Inside a robot's closed hull, the electronics are to be wired as one unit that lowers in from above. Seen from the hull's middle (x, y), it holds six servo drives at x = ±101, y = −72, 0 and 72, with M3 screws 31 mm either side along x. A contactor at (−46, 76) and a converter at (46, 76) have screws 26 mm either side along y, and a distribution block at (22, 15) has them 36 mm either side along x. A 130 × 90 mm circuit board at (0, −60) stands on four M3 standoffs at ±60 and ±40 from its centre. Four rubber mounts with M4 threads stand at (±128, ±36). The load is about 1 kg, jolted by rough ground, and the drives give off heat. The space is 300 × 240 mm. Five are needed a year.

Everything is screwed down from above, and once the tray is in nobody can reach a nut below it. So the threads must belong to the tray: 18 self-clinching M3 nuts for the units and four pressed standoffs for the board, all in 4.2 mm holes.

A flat sheet 276 × 220 mm leaves room all round and still has metal outside the drives' outer screws. At 1.5 mm it holds the clinch nuts and carries 1 kg between four mounts without folded edges. I choose 5052 aluminium, left unpainted, so that the drives' feet pass their heat into the sheet.

The laser cuts the outline, the mounts' 4.5 mm holes and three openings: 100 × 60 mm under the board, one of 48 mm diameter and one of 36 × 44 mm. The clinch holes are drilled in a jig, because the nuts need holes true to 0.08 mm.

The model, in build123d:

```python
"""Tray."""

import math
from build123d import *

X, Y, Z = Vector(1, 0, 0), Vector(0, 1, 0), Vector(0, 0, 1)
PITCH = {3: 0.5, 4: 0.7, 5: 0.8, 6: 1, 8: 1.25, 12: 1.5, 16: 1.5}
CLEARANCE = {3: 3.4, 4: 4.5, 5: 5.5, 6: 6.6, 8: 9}
HEAD = {3: 5.5, 4: 7, 5: 8.5, 6: 10, 8: 13}
CLINCH = {3: (4.2, 6.3, 1.5), 4: (5.4, 7.9, 2), 6: (8.7, 11, 4)}  # self-clinching nuts: hole, body, height
TRAY_T = 1.5
TRAY_MOUNTS = [(x, y) for x in (-128, 128) for y in (-36, 36)]
BOARD_Y = -60
BOARD_HOLES = [(x, y) for x in (-60, 60) for y in (-40, 40)]
MODULES = {  # size between the ears, across, high; turned; places on the tray
    "Servo drive": ((54, 44, 24), 0, [(x, y) for x in (-101, 101) for y in (-72, 0, 72)]),
    "Contactor": ((44, 38, 46), 90, [(-46, 76)]),
    "Converter": ((44, 38, 14), 90, [(46, 76)]),
    "Distribution block": ((64, 40, 30), 0, [(22, 15)]),
}
MODULE = 1.5
PINION_TEETH = 20
SLEW_TEETH = 80
PINION_Y = MODULE * (SLEW_TEETH + PINION_TEETH) / 2


def at(point, axis=Z, x=None):
    """A place whose z points along axis."""
    axis = Vector(axis).normalized()
    return Location(Plane(origin=Vector(point), z_dir=axis, x_dir=x or (Y if abs(axis.X) > 0.9 else (X - axis * axis.X))))


def polar(r, angle, centre=(0, 0)):
    return centre[0] + r * math.cos(math.radians(angle)), centre[1] + r * math.sin(math.radians(angle))


def on(z, points, axis=Z):
    return [at((x, y, z), axis) for x, y in points]


def section(corners):
    """A half section, to be revolved about z."""
    return Plane.XZ * Face(Wire.make_polygon([(r, z, 0) for r, z in corners]))


def hole_section(kind, d, depth):
    """Half section of a hole that goes down from z = 0."""
    r = CLEARANCE[d] / 2 if kind in ("clear", "sunk", "counterbored") else d / 2
    if kind == "tap":
        core, end = (d - PITCH[d]) / 2, depth + 2 * PITCH[d]
        return [(0, 0), (r, 0), (r, -depth), (core, -depth), (core, -end), (0, -end - 0.6 * core)]
    if kind == "socket":
        return [(0, 0), (r, 0), (r, -depth), (r - 0.1, -depth), (r - 0.1, -depth - 1), (0, -depth - 1 - 0.6 * (r - 0.1))]
    if kind == "blind":
        return [(0, 0), (r, 0), (r, -depth), (0, -depth - 0.6 * r)]
    if kind == "sunk":  # ISO 10642
        return [(0, 0), (1.12 * d, 0), (r, r - 1.12 * d), (r, -depth), (0, -depth)]
    if kind == "counterbored":  # ISO 4762
        return [(0, 0), (HEAD[d] / 2 + 0.25, 0), (HEAD[d] / 2 + 0.25, -d - 0.2), (r, -d - 0.2), (r, -depth), (0, -depth)]
    return [(0, 0), (r, 0), (r, -depth), (0, -depth)]


def holes(kind, d, depth, places):
    """Kinds: tap, socket (reamed) and blind; thread, clear, sunk, counterbored, ream, drill and jig (through; jig is held to 0.08)."""
    with Locations(*places):
        add(Solid.revolve(section(hole_section(kind, d, depth)), 360, Axis.Z), mode=Mode.SUBTRACT)


def clinch_holes(d, depth, places):
    holes("jig", CLINCH[d][0], depth, places)


def ears(size):
    """Where the two screws of a cased unit stand, from its middle."""
    return [s * (size[0] / 2 + 4) for s in (-1, 1)]


def module_ears(name):
    size, angle, places = MODULES[name]
    return [polar(ear, angle, place) for place in places for ear in ears(size)]


with BuildPart() as part:
    with BuildSketch():
        RectangleRounded(276, 220, 8)
        with Locations((0, BOARD_Y)):
            RectangleRounded(100, 60, 8, mode=Mode.SUBTRACT)
        with Locations((0, PINION_Y)):
            Circle(24, mode=Mode.SUBTRACT)
        with Locations((-42, 12)):
            RectangleRounded(36, 44, 8, mode=Mode.SUBTRACT)
    extrude(amount=TRAY_T)
    holes("clear", 4, TRAY_T, on(TRAY_T, TRAY_MOUNTS))
    clinch_holes(3, TRAY_T, on(TRAY_T, [(x, y + BOARD_Y) for x, y in BOARD_HOLES] + [p for name in MODULES for p in module_ears(name)]))

result = part.part
```
